A small robot rights itself with an arm made of two flat bars, one on each side. Two cross members, both alike, join the bars; ten are needed a year.

- The bars' inner faces are 117 mm apart. Each bar is 4 mm thick, with a countersunk M3 hole for each member.
- The rear member lies 26.2 mm from the arm's hinge. A crank near its middle drives the arm through it, with 3.7 N m, 4.8 peak. The crank has an 8.1 mm bore and must also slide about 5 mm along the member each time.
- The front member rests on the robot's two front legs when the arm is shut.
- The surface must stay smooth and free of rust without upkeep.

At the peak the crank pushes with 4.8 / 0.0262 = 183 N. In the middle of a 117 mm span, counted as free at its ends, that bends an 8 mm round rod with 183 x 117 / 4 / 50 = 107 MPa. It gives way by about 0.16 mm, so the crank still slides.

The crank's bore sets the diameter at 8 mm. A plain round rod is also the best surface to slide on, so there are no steps or flats. I use 303 stainless, which keeps its surface without a coating that the crank would wear off.

Each rod is turned to 117 mm, which sets the bars' distance, and its ends are tapped M3, 10 deep, for the countersunk screws. The front rod needs less strength, but making it the same saves a drawing and a set-up.

The model, in build123d:

```python
"""Arm rod."""

import math
from build123d import *

EDGE = 0.3  # lead-in on turned edges and fitting holes
PITCH = {2: 0.4, 2.5: 0.45, 3: 0.5, 4: 0.7, 6: 0.75, 8: 1}  # M6 and M8 are fine threads
ROD_D = 8
ROD_TAP = 10
SHEET = 1.5
W_COVER = 64.5
BAR_T = 4
SHIM = (5, 10, 0.5)  # DIN 988: bore, outside, thickness; it lies between a bar and the robot's cover, whose outer face is W_COVER from the middle
W_BAR = W_COVER - SHEET - SHIM[2] - BAR_T


def sketch_of(edges):
    face = Face(Wire(edges))
    return Sketch([face if face.normal_at().Z > 0 else -face])


def rounded_edges(corners, closed=True):
    """Lines and arcs along corners (x, y, radius)."""
    points, turns = [Vector(*c[:2]) for c in corners], []
    for k, (p, corner) in enumerate(zip(points, corners)):
        if len(corner) < 3 or not corner[2]:
            turns.append((p, None, p))
            continue
        back, on = (points[k - 1] - p).normalized(), (points[(k + 1) % len(points)] - p).normalized()
        half = math.acos(back.dot(on)) / 2
        reach = corner[2] / math.tan(half)
        turns.append((p + back * reach, p + (back + on).normalized() * (corner[2] / math.sin(half) - corner[2]), p + on * reach))
    edges = []
    for k, (start, middle, end) in enumerate(turns):
        if middle is not None:
            edges.append(Edge.make_three_point_arc(start, middle, end))
        after = turns[(k + 1) % len(turns)][0]
        if (closed or k + 1 < len(turns)) and (after - end).length > 1e-6:
            edges.append(Edge.make_line(end, after))
    return edges


def rounded(corners):
    return sketch_of(rounded_edges(corners))


def stepped(steps, way, edge):
    """Points (r, z) along steps (diameter, length). way: 1 outside, where proud corners are chamfered, -1 in a bore."""
    points, z = [], 0
    for k, (d, length) in enumerate(steps):
        drops = ((d - steps[i][0]) * (way > 0) if 0 <= i < len(steps) else math.inf for i in (k - 1, k + 1))
        first, last = (min(edge, length / 3, drop / 4) if d and drop > 1.01 else drop / 2 if 0 < drop < 0.9 else 0 for drop in drops)
        points += [(d / 2 - way * first, z), (d / 2, z + first), (d / 2, z + length - last), (d / 2 - way * last, z + length)]
        z += length
    return [p for k, p in enumerate(points) if not k or math.dist(p, points[k - 1]) > 1e-6]


def lathe_section(outside, bore=0, edge=EDGE):
    """Half section of a turned piece, from z = 0. The bore is one diameter or a list of steps."""
    inside = bore if isinstance(bore, list) else [(bore, sum(length for _, length in outside))]
    return Plane.XZ * rounded(stepped(outside, 1, edge) + stepped(inside, -1, edge)[::-1])


def facing(at, way):
    """A plane at a hole's mouth, looking into the hole."""
    return Plane(origin=at, z_dir=way)


def drill_depth(size, depth):
    return depth + 3.5 * PITCH[size]


def tapped_hole(size, depth, mouth):
    """A blind thread with the tap drill's hole beyond it, for revolving about the mouth's normal."""
    core, end = (size - PITCH[size]) / 2, drill_depth(size, depth)
    return mouth.location * Plane.XZ.location * rounded([(0, 0), (size / 2, 0), (size / 2, depth), (core, depth), (core, end), (0, end + 0.6 * core)])


def cut_thread(size, depth, at, way):
    revolve(tapped_hole(size, depth, facing(at, way)), Axis(at, way), mode=Mode.SUBTRACT)


def length_of(steps):
    return sum(length for _, length in steps)


ARM_ROD = [(ROD_D, 2 * W_BAR)]
steps = ARM_ROD
size = 3
depth = ROD_TAP

with BuildPart() as rod:
    revolve(lathe_section(steps), Axis.Z)
    cut_thread(size, depth, (0, 0, 0), (0, 0, 1))
    cut_thread(size, depth, (0, 0, length_of(steps)), (0, 0, -1))

result = rod.part
```
